A control card stands upright on a power module's main board, its lower edge on the board's top face. Design the part that joins the two electrically and helps to hold the card up. It carries 20 circuits; the heaviest is a 12 V supply of 1.8 A.

Heights are from the main board's top face, distances from the card's rear face. The card is 1.6 mm thick and has two rows of ten 1 mm holes, at heights 3 and 5.54, with 2.54 mm pitch along the row; the first of each row is 18 mm from the card's left end, seen from its front. The main board, also 1.6 mm thick, has matching rows of 1 mm holes at distances 5.6 and 8.14, on the card's front side. Both boards are soldered.

Cable plugs are pushed onto the card above this part, so it takes some of that push. Quantity: 200,000 a year.

Both boards have holes on a 2.54 mm grid, so a bought right-angle pin header, 2 × 10, does the job with no tooling of ours.

Each pin leaves the card's front, turns down once and enters the main board. The lower row turns at 5.6 mm and the upper at 8.14 mm, so the bends nest without touching. The pins are 0.7 mm thick, with 0.15 mm of play all round in their holes. At 1.8 A that is 1.8 / 0.385 = 4.7 A/mm². They stand 1.2 mm out of the card's rear and 1.4 mm below the main board, enough for a solder fillet.

A plastic body, 25.4 × 5.1 × 2.5 mm, lies flat on the card and keeps the pins in line. Two rows, 2.54 mm apart on both boards, resist the plugs' push better than one, which could tip about its own line.

The part in CadQuery (millimetres):

```python
"""Control header. Right-angle pin header, placed as on its card: x along the card from its left end,
seen from the front, y up from the main board's top face, z forward from the card's rear face."""

import cadquery as cq

BOARD_T = 1.6
LEAD_L = 3
HEADER_Z = 3
HEADER_OUT = 5.6
PITCH = 2.54
CONTROL_PINS = [(18 + PITCH * i, HEADER_Z + PITCH * row) for row in range(2) for i in range(10)]  # along and up the card

pins = CONTROL_PINS

header = (
    cq.Workplane("XY", origin=(pins[0][0] - PITCH / 2, pins[0][1] - PITCH / 2, BOARD_T))
    .box(10 * PITCH, 2 * PITCH, PITCH, centered=False)
)
for along, up in pins:
    out = HEADER_OUT + up - HEADER_Z
    elbow = (along, up, out)
    pin = (
        cq.Workplane("XY", origin=elbow)
        .box(1, 1, 1)
        .union(cq.Workplane("XY", origin=elbow).circle(0.35).extrude(-(out + 1.2)))
        .union(cq.Workplane("XZ", origin=elbow).circle(0.35).extrude(up + LEAD_L))
    )
    header = header.union(pin)

result = header
```
